People open a glazed cabinet door with this pull, normally at up to 25 N and at worst with 30 N against the end of the swing. It sits on a hollow steel stile 15 mm deep with 0.8 mm walls, in which two 7.5 mm holes in the face and two 4.5 mm holes behind them lie 96 mm apart and 12 mm from the door's free edge; M4 x 8 screws come from behind, and tightening them must not dent the stile. Fingers need 20 mm behind the grip, the finish must stand kitchen use, and 40,000 are wanted a year.

Screws that pull on a hollow box would crush it, so the handle reaches through. Two spigots, 14.2 mm long and tapering from 7 to 6.6 mm, pass the face and butt against the rear wall, and the screws clamp only that wall. With M4 x 8 screws 7.2 mm of thread is engaged, in holes tapped 8.5 mm deep.

A curved bow with built-on spigots, at 40,000 a year, suits zinc die casting, parted in the plane of the bow. The arms are 6 mm thick and the grip swells to 11 mm, leaving 24.5 mm for fingers. A tapered groove in the back of the grip brings the solid 11 mm down to walls of about 4.5 mm, which cast more soundly. It opens toward the door, square to the die's draw, so a slide from that side forms it. Left plain, the groove's mouth would have edges of under 80° just where the fingers pull, and powder covers such edges thinly, so they are rounded to a radius of 0.5 mm, which the same slide forms. The groove stops short of the beads, where the rounding can run all the way round it. That leaves about 7 mm solid at each end of the grip; being round and some 9 mm thick, it cools about as fast as a flat wall of half that thickness.

Roses of 13 mm cover the holes. The threads are cut after casting and masked during powder coating.

The model, in FreeCAD:

```python
"""Handle."""

import math

import FreeCAD as App
import Part
from FreeCAD import Vector

SHEET = 0.8
SIDES = (-1, 1)
SCREW = 4
DOOR_T = 15
PLAY = 0.2
CENTRES = 96
REACH = 30
BOW_R = 18
ARM, GRIP, GRIP_END, GRIP_L = 6, 11, 8.5, 49
BEADS = ((26, GRIP, 3), (29, 9.5, 2.5))  # place, diameter, width
ROSE, BOSS = (13, 1.5), (9.5, 3.5)  # diameter, height
SPIGOT = 7
SPIGOT_L = DOOR_T - SHEET
TAP_DEPTH = 8.5
DRILL_DEPTH = 10.5
TAP_DRILL = 3.3
MOUTH_R = 0.5  # edges of the groove in the grip


def line(a, b):
    return Part.LineSegment(a, b).toShape()


def arc(a, b, c):
    return Part.Arc(a, b, c).toShape()


def front_edges(shape):
    """Edges of the face furthest from the door."""
    return min(shape.Faces, key=lambda f: f.CenterOfMass.y).Edges


def handle_core():
    """Hollows the back of the grip, which would otherwise be too thick to die-cast soundly."""
    depth = REACH + 1
    r = 1
    r_back = r + depth * math.tan(math.radians(4))
    z = (GRIP_L - 4) / 2 - r  # short of the beads, with room for the rounded mouth
    section = Part.makePolygon([
        Vector(-r, -depth, -z),
        Vector(r, -depth, -z),
        Vector(r_back, 0, -z),
        Vector(-r_back, 0, -z),
        Vector(-r, -depth, -z),
    ])
    core = Part.Face(section).extrude(Vector(0, 0, 2 * z))
    ends = []
    for s in SIDES:
        section = Part.makePolygon([
            Vector(0, -depth, s * z),
            Vector(r, -depth, s * z),
            Vector(r_back, 0, s * z),
            Vector(0, 0, s * z),
            Vector(0, -depth, s * z),
        ])
        ends.append(Part.Face(section).revolve(Vector(0, 0, s * z), Vector(0, -s, 0), 180))
    core = core.multiFuse(ends).removeSplitter()
    return core.makeFillet(0.6, front_edges(core))


def handle_grip():
    """Swelling grip between two pairs of beads."""

    def at(r, z):
        return Vector(0, -REACH - r, z)  # the surface's seam goes to the front, clear of the groove

    def turn(edges):
        return Part.Face(Part.Wire(edges)).revolve(at(0, 0), Vector(0, 0, 1), 360)

    place, d, w = BEADS[0]
    flat = (d - w) / 2
    grip = turn([
        line(at(0, -place - w / 2), at(flat, -place - w / 2)),
        arc(at(flat, -place - w / 2), at(d / 2, -place), at(flat, -place + w / 2)),
        line(at(flat, -place + w / 2), at(GRIP_END / 2, -GRIP_L / 2)),
        arc(at(GRIP_END / 2, -GRIP_L / 2), at(GRIP / 2, 0), at(GRIP_END / 2, GRIP_L / 2)),
        line(at(GRIP_END / 2, GRIP_L / 2), at(flat, place - w / 2)),
        arc(at(flat, place - w / 2), at(d / 2, place), at(flat, place + w / 2)),
        line(at(flat, place + w / 2), at(0, place + w / 2)),
        line(at(0, place + w / 2), at(0, -place - w / 2)),
    ])
    place, d, w = BEADS[1]
    flat = (d - w) / 2
    beads = []
    for s in SIDES:
        z = s * place
        beads.append(turn([
            line(at(0, z - w / 2), at(flat, z - w / 2)),
            arc(at(flat, z - w / 2), at(d / 2, z), at(flat, z + w / 2)),
            line(at(flat, z + w / 2), at(0, z + w / 2)),
            line(at(0, z + w / 2), at(0, z - w / 2)),
        ]))
    return [grip] + beads


def handle_casting():
    half = CENTRES / 2
    c = BOW_R * (1 - math.sqrt(0.5))  # from the square corner to the middle of the bend
    bow = Part.Wire([
        line(Vector(0, 0, half), Vector(0, -REACH + BOW_R, half)),
        arc(
            Vector(0, -REACH + BOW_R, half),
            Vector(0, -REACH + c, half - c),
            Vector(0, -REACH, half - BOW_R),
        ),
        line(Vector(0, -REACH, half - BOW_R), Vector(0, -REACH, -half + BOW_R)),
        arc(
            Vector(0, -REACH, -half + BOW_R),
            Vector(0, -REACH + c, -half + c),
            Vector(0, -REACH + BOW_R, -half),
        ),
        line(Vector(0, -REACH + BOW_R, -half), Vector(0, 0, -half)),
    ])
    section = Part.Wire([Part.makeCircle(ARM / 2, Vector(0, 0, half), Vector(0, -1, 0))])
    handle = bow.makePipeShell([section], True, False)
    handle = handle.multiFuse(handle_grip()).cut(handle_core())
    mouth = App.BoundBox(
        -GRIP / 2, ARM / 2 - REACH, -GRIP_L / 2, GRIP / 2, GRIP - REACH, GRIP_L / 2
    )
    edges = [e for e in handle.Edges if mouth.isInside(e.CenterOfMass)]
    handle = handle.makeFillet(MOUTH_R, edges)  # where the fingers pull
    feet = []
    for s in SIDES:
        foot = Vector(0, 0, s * half)
        for d, h in (ROSE, BOSS):
            disc = Part.makeCylinder(d / 2, h, foot, Vector(0, -1, 0))
            feet.append(disc.makeFillet(1, front_edges(disc)))
        feet.append(
            Part.makeCone(SPIGOT / 2, SPIGOT / 2 - PLAY, SPIGOT_L, foot, Vector(0, 1, 0))
        )
    return handle.multiFuse(feet).removeSplitter()


result = handle_casting()
for s in SIDES:
    end = Vector(0, SPIGOT_L, s * CENTRES / 2)
    for d, depth in ((TAP_DRILL, DRILL_DEPTH), (SCREW, TAP_DEPTH)):
        result = result.cut(Part.makeCylinder(d / 2, depth, end, Vector(0, -1, 0)))
Part.show(result)
```
